An electric gripper has a case open at both ends. This plate closes the end where the motor drives the jaws' screw spindle through a gear pair. Four are needed a year.

In mm from the top middle of the case's end face, seen from outside, x to the right and y up:

- Case: 70 wide, 83 high; M3 threads at (±30, -5) and (±30, -78); 3 mm dowels, 4 proud, at (20, -4) and (-20, -80).
- Spindle bearing: 5 x 11 x 5, already pressed on the spindle, at (0, -56). The plate slides over it. The inner ring must turn freely.
- Motor bracket on the inner face: M3 threads at (±21.5, -32); 3 mm dowels, 4 proud, at (21.5, -42) and (-21.5, -22). The motor's axis is at (0, -32).
- Jaw stop: a 4 x 10 spring pin at (0, -78.5), standing 5 into the case, hit with up to 200 N.
- Nothing may stand proud outside.

The gears' centre distance, 24 mm, runs through this plate, from the bearing's seat to the bracket's dowels. So I mill it from 6061-T6 and cut all seats from the inner face, from one zero.

It is 7 mm thick. The bearing takes 5 mm of that, and the metal behind shuts it in. The seat is a sliding fit for the outer ring, as pressing it on here would send the force through the balls. An 8.5 mm relief behind it keeps the inner ring and the spindle's end free.

The dowel holes are 5 mm deep for 4 mm of dowel, so the faces meet before the dowels bottom. The stop pin is pressed 5 mm deep and is hit along its axis. In a hole 5.6 mm deep, only the press fit would hold it against the 200 N. If it slipped those 0.6 mm, the jaw would hit the spindle's gear, which lies 0.5 mm behind the pin's tip. So this hole is 5 mm deep, milled with a flat floor for the pin to stand on; the 2 mm of metal behind it see about 8 MPa in shear.

All six M3 screws are countersunk from outside, which leaves that face flush. The outline follows the case, with 1.5 mm corners.

CAD program (build123d, mm):

```python
"""Motor end."""

from functools import cache
from types import SimpleNamespace
from build123d import *

SPIGOT = 0.12  # not used in this plate
END_PLAY = 0.15  # takes up the tolerances between two bearings' shoulders
PILOT = 0.02  # play of a dowel, added to its hole
EDGE = 0.3  # lead-in of turned pieces and reamed seats
CLEAR = {2: 2.4, 2.5: 2.9, 3: 3.4, 4: 4.5, 5: 5.5, 6: 6.6, 8: 9, 10: 11}
SINK = 2.24  # ISO 10642 head, in diameters
BEARINGS = {"6803": (17, 26, 5), "6801": (12, 21, 5), "685": (5, 11, 5)}
JACK_BOSS = (18, 3)
LARGE = SimpleNamespace(
    name="Large", ball_d=145, collar_d=98, face=65, seat=52, boss_d=105, vent_d=4, port_d=4.5, port_angles=(60, 120), cap_pcd=133, cap_m=3, cap_seat=16, cap_screw=20, cap_bore=124, cap_pocket=(134, 18), step_d=112, lobe=(46, 32), lobe_y=44,
    gear_size=20, ratio=160, gear_d=90, gear_l=29, web_t=4.5, brim_t=3, ring_l=17.5, ring_pcd=84, bolts=12, short_bolts=(1, 4, 7, 10), short_screw=25, long_screw=30, spline_d=70, spline_pcd=62, spline_bolts=16, spline_head="ISO4762", flex_d=51,
    wave_l=8.2, wave_bore=20, wave_pcd=26, wave_screw=12, hub_d=33, stator_d=60, stator_l=16.5, stator_bore=48, rotor_bore=41, rotor_l=10, case_d=71, end_m=2.5, lead_d=3.5,
    bearing="6803", seal_d=23, stub_d=16, shaft_bore=13, bush_d=14, brake_d=46, brake=0.9, magnet_l=8, armature_l=3, pillar=(4, 12), encoder_d=28, tube_d=12, tube_bore=10,
    flange_d=92, flange_t=9, disc_t=5, flange_play=SPIGOT, spline_start=0, spline_sink=3.2, floor=6.5, mouth_d=62, dowel=(4, 10), dowel_r=41.5, rated=62, peak=120)
SMALL = SimpleNamespace(
    name="Small", ball_d=115, collar_d=74, face=55, seat=42, boss_d=81, vent_d=2.5, port_d=3.5, port_angles=(55, 100), cap_pcd=106, cap_m=2.5, cap_seat=11, cap_screw=16, cap_bore=98, cap_pocket=(106, 12), step_d=86, lobe=(36, 22), lobe_y=36,
    gear_size=14, ratio=100, gear_d=70, gear_l=23.5, web_t=4, brim_t=2.4, ring_l=14.1, ring_pcd=64, bolts=8, short_bolts=(1, 5), short_screw=20, long_screw=25, spline_d=50, spline_pcd=44, spline_bolts=8, spline_head="ISO7380", flex_d=36,
    wave_l=6.3, wave_bore=11, wave_pcd=17, wave_screw=10, hub_d=24, stator_d=44, stator_l=14.5, stator_bore=33, rotor_bore=26, rotor_l=8, case_d=53, end_m=2, lead_d=2.5,
    bearing="6801", seal_d=18, stub_d=11, shaft_bore=8.5, bush_d=9, brake_d=32, brake=0.37, magnet_l=6, armature_l=2.5, pillar=(3, 9), encoder_d=21, tube_d=8, tube_bore=6.5,
    flange_d=72, flange_t=7.5, disc_t=4, flange_play=0.08, spline_start=22.5, spline_sink=2, floor=5, mouth_d=56, dowel=(3, 8), dowel_r=31.5, rated=14, peak=36)
ROOF_T = 2
HUB_T = 4
LIP_T = 1.2
END_CAP_T = 2.5
PILOT_L = 1.5
AIR_GAP = 0.2
RING_T = 2
DOWEL_OUT = 4
SEAL_L = 3
EAR_T = 2.5
ENCODER_T = 1.6
READ_GAP = 0.5
RIM_M = 4
for j in (LARGE, SMALL):
    j.journal_d, j.bearing_d, j.bearing_w = BEARINGS[j.bearing]
    j.web = j.seat + j.web_t
    j.gear_top = j.web + j.gear_l
    j.ring_top = j.web + j.brim_t + j.ring_l
    j.flange_top = j.gear_top + j.disc_t
    j.flange_r = (j.flange_d - j.flange_play) / 2
    j.rim_z = j.flange_top - RIM_M
    j.wave_top = j.gear_top - 2.5
    j.wave_z = j.wave_top - j.wave_l
    j.stator_z = j.web - ROOF_T - 0.5 - j.stator_l
    j.rotor_z = j.stator_z + (j.stator_l - j.rotor_l) / 2
    j.hub_z = j.wave_z - HUB_T
    j.seal_z = j.hub_z - 0.5 - SEAL_L
    j.front_z = j.seal_z - LIP_T - j.bearing_w
    j.hub_top = j.wave_top - 0.5 if j.wave_bore > j.stub_d else j.wave_z
    j.inner_seal_d, j.inner_seal_top = j.stub_d + 6, j.gear_top + SEAL_L
    j.nose_z = j.inner_seal_top - 0.7
    j.tube_top = j.flange_top + JACK_BOSS[1]
    j.case_end = j.stator_z - PILOT_L
    j.rear_z = j.case_end - END_CAP_T
    j.magnet_z = j.rear_z - j.magnet_l
    j.armature_z = j.magnet_z - AIR_GAP - j.armature_l
    j.encoder_z = j.rear_z - EAR_T - j.pillar[1] - ENCODER_T
    j.shaft_end = j.encoder_z + ENCODER_T + READ_GAP
    j.tube_end = j.encoder_z - READ_GAP - RING_T
    j.end_pcd = (j.stator_d + j.case_d) / 2
    j.brake_pilot = j.bearing_d + 3
    j.ear_pcd, j.ear_w = j.brake_d + 2 * j.end_m + 2, 2 * j.end_m + 1
    j.lead_r = (j.brake_d + j.lead_d + 3) / 2
    j.end_flat = j.rear_z - 0.7
    j.bore_floor = j.magnet_z - 1
GRIPPER = (116, 70, 83)
GRIPPER_END = 7
GRIPPER_ROOF = 8
GRIPPER_FLOOR = 6
END_SCREWS = [(y, z) for y in (-30, 30) for z in (-5, 5 - GRIPPER[2])]
END_DOWELS = [(20, -GRIPPER_ROOF / 2), (-20, GRIPPER_FLOOR / 2 - GRIPPER[2])]
SPINDLE_Z = -56
SEAT_DEPTH = 5
GEAR_MODULE = 0.8
PINION_TEETH = 20
WHEEL_TEETH = 40
SERVO_Z = SPINDLE_Z + GEAR_MODULE * (PINION_TEETH + WHEEL_TEETH) / 2
SERVO_D = 30
BRIDGE_W = 52
BRIDGE_LEG = 9
STOP_PIN, STOP_Z = (4, 10), -78.5  # ends the jaws' stroke
DOWN = (Align.CENTER, Align.CENTER, Align.MAX)
FLIP = Rot(180, 0, 0)


def drill(d, depth):
    """A blind hole down from each current location."""
    Cylinder(d / 2, depth, align=DOWN, mode=Mode.SUBTRACT)


def lead_in(d):
    Cone(d / 2, d / 2 + EDGE, EDGE, align=DOWN, mode=Mode.SUBTRACT)


def seat(d, depth):
    """A reamed hole with its lead-in."""
    drill(d, depth)
    lead_in(d)


def sink(m, depth):
    """A countersunk clearance hole."""
    drill(CLEAR[m], depth)
    Cone(0, SINK * m / 2, SINK * m / 2, align=DOWN, mode=Mode.SUBTRACT)


@cache
def gripper_end():
    """An end plate, inner face at z = 0 and x to the right as seen from outside: seats for the spindle's bearing, which slides in and is shut in by the two plates, for the case's dowels and for a stop pin."""
    with BuildPart() as end:
        with BuildSketch():
            with Locations((0, -GRIPPER[2] / 2)):
                RectangleRounded(GRIPPER[1], GRIPPER[2], 1.5)
        extrude(amount=GRIPPER_END)
        with Locations(Pos(0, SPINDLE_Z, 0) * FLIP):
            seat(BEARINGS["685"][1], SEAT_DEPTH + END_PLAY / 2)
            drill(8.5, SEAT_DEPTH + 0.5)
        with Locations(*[Pos(*at) * FLIP for at in END_DOWELS]):
            seat(SMALL.dowel[0] + PILOT, DOWEL_OUT + 1)
        with Locations(Pos(0, STOP_Z, 0) * FLIP):
            seat(STOP_PIN[0], SEAT_DEPTH)  # milled flat at the bottom, where the pin stands
        with Locations(*[(y, z, GRIPPER_END) for y, z in END_SCREWS]):
            sink(3, GRIPPER_END)
    return end.part


BRIDGE_SCREWS = [(side * (BRIDGE_W - BRIDGE_LEG) / 2, SERVO_Z) for side in (-1, 1)]
BRIDGE_DOWELS = [(side * (BRIDGE_W - BRIDGE_LEG) / 2, side * SERVO_D / 3) for side in (-1, 1)]  # from the motor's axis, y down

with BuildPart() as end:
    add(gripper_end())
    with Locations(*[(y, z, GRIPPER_END) for y, z in BRIDGE_SCREWS]):
        sink(3, GRIPPER_END)
    with Locations(*[Pos(0, SERVO_Z) * FLIP * Pos(*at) for at in BRIDGE_DOWELS]):
        seat(SMALL.dowel[0] + PILOT, DOWEL_OUT + 1)

result = end.part
```
